On a telescopic tube, pairs of hardened shafts serve as rails for rollers. We need the piece that covers each pair's bed and keeps the shafts from wandering endwise. This tube has three pairs, and we build twelve machines, so 36 pieces a year.

Zero is the middle of the shafts, on the tube's flat. The flat is 20.1 wide. The shafts are Ø4 × 530, at ±4 across, partly sunk in grooves, with their axes 0.5 above the flat. M3 threads wait at ±6 across and ±274.5 along.

The rollers are Ø16, with their axes 9.5 above the flat. Their centres travel from −259.5 to +210.5. They must touch nothing but the shafts. A felt wiper rubs along the surface, and the piece is in view.

The rollers' rims pass 1.5 mm above the flat (9.5 − 8), so the piece has to be thin. A strip of 1 mm leaves 0.5 mm under them. Bright 304 stainless needs no coating for the felt to wear off.

It is 20 wide, to fill the flat, and 561 long. Two slots 4.3 wide let the shafts stand out, with 0.15 mm on each side. Their rounded ends lie just beyond the shafts' ends and stop them from creeping. The web between the slots is 3.7 mm.

Screw heads would foul the rollers, so there are only four 3.4 mm holes, 6 mm from the ends and outside the travel. Between them the strip is bonded down.

Laser cutting suits long slots in thin sheet at this number. The outer edges are then broken on the mill, so that they don't shave the felt.

CAD program (CadQuery, mm):

```python
"""Middle strip."""

import cadquery as cq

STRIP_W = 20
STRIP_T = 1
STRIP_SCREW_X = 6
STRIP_SCREW_END = 6
WAY_D = 4
WAY_L = 530
WAY_X = 4
MIDDLE_STRIP_L = 561
CLEARANCE = {3: 3.4, 4: 4.5, 5: 5.5, 6: 6.6, 8: 8.4, 12: 13.5}


def strip_screws(length):
    return [(s * STRIP_SCREW_X, y) for s in (-1, 1) for y in (STRIP_SCREW_END, length - STRIP_SCREW_END)]


def guide_strip(length):
    """Stainless strip, screwed at its ends and bonded between them; its slots hold the two shafts endwise.

    y = 0 is one end of the strip, so the middle of the shafts lies at y = length / 2; z = 0 lies on the tube's flat.
    """
    slot_w = WAY_D + 0.3
    return (
        cq.Workplane("XY")
        .box(STRIP_W, length, STRIP_T, centered=(True, False, False))
        .pushPoints([(s * WAY_X, length / 2) for s in (-1, 1)])
        .slot2D(WAY_L + slot_w, slot_w, 90)
        .cutThruAll()
        .pushPoints(strip_screws(length))
        .circle(CLEARANCE[3] / 2)
        .cutThruAll()
    )


result = guide_strip(MIDDLE_STRIP_L)
```
